This part holds the idler wheel of a 6 mm toothed belt, which moves a plate carrier, and sets the belt's tension. The datum is the idler's axis, upright and parallel to a mounting plate.

1. The axis stands 24.75 mm off the plate's face.
2. The wheel runs on a steel sleeve, 10.6 mm long and 7.5 mm across with a 5 mm bore, held by an M5 screw from above. The belt's middle is at half the sleeve's length.
3. The plate has two tapped M4 holes, 11 mm to each side of the axis and 17.3 mm under the belt's middle.
4. The wheel must shift at least 1.5 mm either way along the belt.
5. A brace begins 23 mm outboard of the axis.
6. Both belt runs together pull with up to 90 N.

It works dry, behind a cover. 200 are needed a year.

The wheel needs a level seat off an upright face, so a plain angle does the job: 1.9 mm steel, laser cut and bent once. The sleeve stands on the shelf, and a pressed-in M5 nut under it takes the screw, so one key is enough. The nut's hole is 6.4 mm wide and open at the top, so the 7.5 mm sleeve bears on a ring of only 12 mm². At an M5's usual 5.5 N m, some 5.5 kN, that is about 460 N/mm², and the sleeve would sink into the shelf. The screw is therefore tightened to 1.5 N m only, with threadlocker: 1.5 kN presses with 125 N/mm², and at a friction of 0.15 it still holds 225 N against the belt's 90 N. The program notes both at the nut's hole.

The leg hangs 20 mm down from the shelf. Its two slots lie 12 mm under the shelf's top, which puts the belt's middle 17.3 mm above the plate's holes. They allow 3 mm each way. At 42 mm wide, the bracket can move 2 mm outward before it meets the brace, which still covers the 1.5 mm asked.

The belt pulls 24.75 mm off the plate: 90 x 24.75 = 2.2 N m. Over screws 22 mm apart that is about 100 N, little for an M4.

CAD program (FreeCAD, mm):

```python
"""Idler bracket.

The idler's axis stands at x = 0, y = 24.75; y = 0 is the plate's face and z = 0 the shelf's top.
"""

import math

import FreeCAD as App
import Part
from FreeCAD import Vector

SKIN, SHEET = 1.21, 1.9  # 18 gauge covers, 14 gauge frame
CLINCH = {2.5: (4.2, 6.3, 1.5), 3: (4.2, 6.3, 1.5), 4: (5.4, 7.9, 2), 5: (6.4, 8.7, 2)}  # hole, body, height
CLEAR = {2: 2.4, 2.5: 2.9, 3: 3.4, 4: 4.5, 5: 5.5}
UPRIGHT_T = 6.35
REAR = SKIN + UPRIGHT_T  # the plate's face, measured from the front of a cover before the plate
RAIL_H = 13
GROOVE_DEEP = 1
RAIL_BED = REAR - GROOVE_DEEP
BLOCK = RAIL_BED + RAIL_H  # the carriages' top face
BRACKET_W = 44
LEG_T = 6
BELT_PITCH = 2
BELT_BACK = 0.38
PULLEY_TEETH = 20
PULLEY_R = PULLEY_TEETH * BELT_PITCH / (2 * math.pi)
LEG_BACK = BLOCK + LEG_T
DRIVE_Y = round(LEG_BACK + BELT_BACK + PULLEY_R, 2)  # the idler's axis, from the same zero as REAR
IDLER_SLOTS = 22
IDLER_DROP = 12
X = Vector(1, 0, 0)
Y = Vector(0, 1, 0)
Z = Vector(0, 0, 1)


def angle_section(a, b, t):
    """Sheet bent square at a radius of one thickness: legs a along x and b along y from the outer corner."""
    outer = 2 * t - 2 * t * math.sqrt(0.5)  # the middles of the bend's arcs, on the diagonal
    inner = 2 * t - t * math.sqrt(0.5)
    return Part.Face(Part.Wire([
        Part.Arc(Vector(0, 2 * t, 0), Vector(outer, outer, 0), Vector(2 * t, 0, 0)).toShape(),
        Part.makePolygon([Vector(2 * t, 0, 0), Vector(a, 0, 0), Vector(a, t, 0), Vector(2 * t, t, 0)]),
        Part.Arc(Vector(2 * t, t, 0), Vector(inner, inner, 0), Vector(t, 2 * t, 0)).toShape(),
        Part.makePolygon([Vector(t, 2 * t, 0), Vector(t, b, 0), Vector(0, b, 0), Vector(0, 2 * t, 0)]),
    ]))


def shelf(width, reach, leg):
    """An angle whose leg lies on y = 0 and hangs down from a shelf at z = 0."""
    section = angle_section(reach, leg, SHEET)
    section.Placement = App.Placement(X * (-width / 2), App.Rotation(Y, Z * -1, X * -1))
    return section.extrude(X * width)


def slot(x, z, length, width):
    """A slot through the leg, with its ends' centres length apart along x."""
    h, r = length / 2, width / 2
    a, b = Vector(x - h, 0, z - r), Vector(x + h, 0, z - r)
    c, d = Vector(x + h, 0, z + r), Vector(x - h, 0, z + r)
    profile = Part.Wire([
        Part.LineSegment(a, b).toShape(),
        Part.Arc(b, Vector(x + h + r, 0, z), c).toShape(),
        Part.LineSegment(c, d).toShape(),
        Part.Arc(d, Vector(x - h - r, 0, z), a).toShape(),
    ])
    return Part.Face(profile).extrude(Y * SHEET)


axis = DRIVE_Y - REAR
bracket = shelf(BRACKET_W - 2, axis + 10, IDLER_DROP + 8)
# for the nut; its screw gets threadlocker and 1.5 N m only, or the sleeve sinks into the shelf
bracket = bracket.cut(Part.makeCylinder(CLINCH[5][0] / 2, SHEET + 2, Vector(0, axis, -SHEET - 1)))
for s in (-1, 1):
    bracket = bracket.cut(slot(s * IDLER_SLOTS / 2, -IDLER_DROP, 6, CLEAR[4]))  # slides to tension the belt

result = bracket
Part.show(result)
```
